This closes the top of a pool robot's filter basket, and comes off by hand for emptying. Heights are from the basket's rim, plan positions from its centre.

- The basket is 208 × 150 mm outside, corners 18. Its rim stands out 4 mm all round, to 216 × 158 mm, and its opening is 203.6 × 145.6 mm. On the rim lies a 3 mm foam seal, 203.2 × 145.2 mm inside, to be squeezed by 1 mm.
- Two upright ears on the basket, 2.2 mm thick and 20 mm wide, have inner faces at x ±108.5. Each has a window 12 mm wide, from 12.2 to 17.6 mm up.
- The basket's carrying handle folds flat across the cover, with its underside 4.5 mm up, and swings over it through 180°, 62 mm from a pivot line above the middle.
- The robot's lid holds the basket down at x ±30, with its ribs 18.8 mm up.
- Someone will lift the full basket by this cover: 35 N.
- Under water, no air may stay beneath it.

Snapping on and off every few days calls for a plastic that bends without cracking, so this is PP, injection moulded.

The plate is 216 × 158 mm and 2.4 mm thick. It is drawn 2 mm above the rim, where it squeezes the seal by the 1 mm asked and stays 0.1 mm under the folded handle. The hooks have 0.1 mm of play under their windows' upper edges, and the foam takes it up: the squeeze is then 0.9 mm, a loss smaller than foam varies in thickness, and the plate just touches the handle. A lip 4 mm deep drops inside the seal and centres the cover.

A hollow grip, 120 × 16 mm, stands in the middle and ends 18.5 mm up, just under the lid's ribs. A 10 mm hole in its top lets the air out. A 2 mm hole would be too small: once it is under water, surface tension closes it against 4 × 0.072 N/m / 2 mm = 144 Pa, or 15 mm of water, so about 16 cm³ of air would stay in the grip. At 10 mm the same sum gives 29 Pa, or 3 mm of water, and the surface pulls that hard only once the air bulges out as a half ball, 3.3 mm high on average. With the 2.2 mm of air in the hole beneath, that is 5.5 mm of lift against 3 mm, so the bubble breaks away and water falls in. The hollow is 10.7 mm wide under the top, so the hole leaves the grip's walls whole; it lies from x 40 to 50, clear of the lid's ribs.

At each end an 11 mm wide catch hooks about 1.4 mm into the ear's window. A gusset stiffens the catch, so mostly the ear bends. The flat top of the hook bears on the window's upper edge: 17.5 N over 11 × 1.4 mm is 1.1 MPa. Two slides form the hooks.

CAD program (CadQuery, mm):

```python
"""Basket cover, placed as in the robot: the centre of the basket's rim is at (0, -68, 211.5), and z points up."""

import cadquery as cq

DRAFT = 1
DECK_Z = 209
BASKET = (208, 150)
BASKET_Y = -68
BASKET_CORNER = 18
BASKET_RIM = DECK_Z + 2.5
GASKET = 3
GASKET_SQUEEZE = 1
GRIP_Z = 230
CATCH_Z = 229


def pad(size, start, end, x=0, radius=0, draft=DRAFT, grow=0):
    """A rib, block or pocket of that size at start, narrowing toward end."""
    outline = cq.Sketch().rect(size[0] + 2 * grow, size[1] + 2 * grow)
    if radius:
        outline = outline.vertices().fillet(radius + grow)
    return (
        cq.Workplane("XY", origin=(x, BASKET_Y, start))
        .placeSketch(outline)
        .extrude(end - start, taper=draft)
    )


seat, edge = BASKET_RIM + GASKET - GASKET_SQUEEZE, BASKET[0] / 2 + 4
catch = [
    (edge - 2.6, seat + 1),
    (edge - 0.1, seat + 1),
    (edge - 0.1, CATCH_Z - 4.6),
    (edge + 2.1, CATCH_Z - 0.9),
    (edge + 2.1, CATCH_Z),
    (edge - 2.3, CATCH_Z),
]
gusset = [(edge - 11, seat + 1), (edge - 2, seat + 1), (edge - 2, CATCH_Z - 2)]

cover = pad(BASKET, seat, seat + 2.4, radius=BASKET_CORNER, draft=0, grow=4)
cover = cover.union(pad((120, 16), seat + 1, GRIP_Z, radius=6, draft=2))
cover = cover.cut(pad((120, 16), seat - 1, GRIP_Z - 2.2, radius=6, draft=2, grow=-2.1))

# with a vent for the air, too wide for surface tension to close
vent = cq.Workplane("XY", origin=(45, BASKET_Y, GRIP_Z - 3)).circle(10 / 2).extrude(4)
cover = cover.cut(vent)

# lip inside the seal
lip = pad(BASKET, seat, seat - 4, radius=BASKET_CORNER, grow=-2.5).cut(
    pad(BASKET, seat + 1, seat - 5, radius=BASKET_CORNER, draft=-DRAFT, grow=-4.3)
)
cover = cover.union(lip)

for side, wide in ((catch, 11), (gusset, 1.8)):
    rib = (
        cq.Workplane("XZ", origin=(0, BASKET_Y, 0))
        .polyline(side)
        .close()
        .extrude(7, both=True)
        .intersect(pad((30, wide), seat, CATCH_Z + 1, x=edge, draft=0.6))
    )
    cover = cover.union(rib).union(rib.mirror("YZ"))

result = cover
```
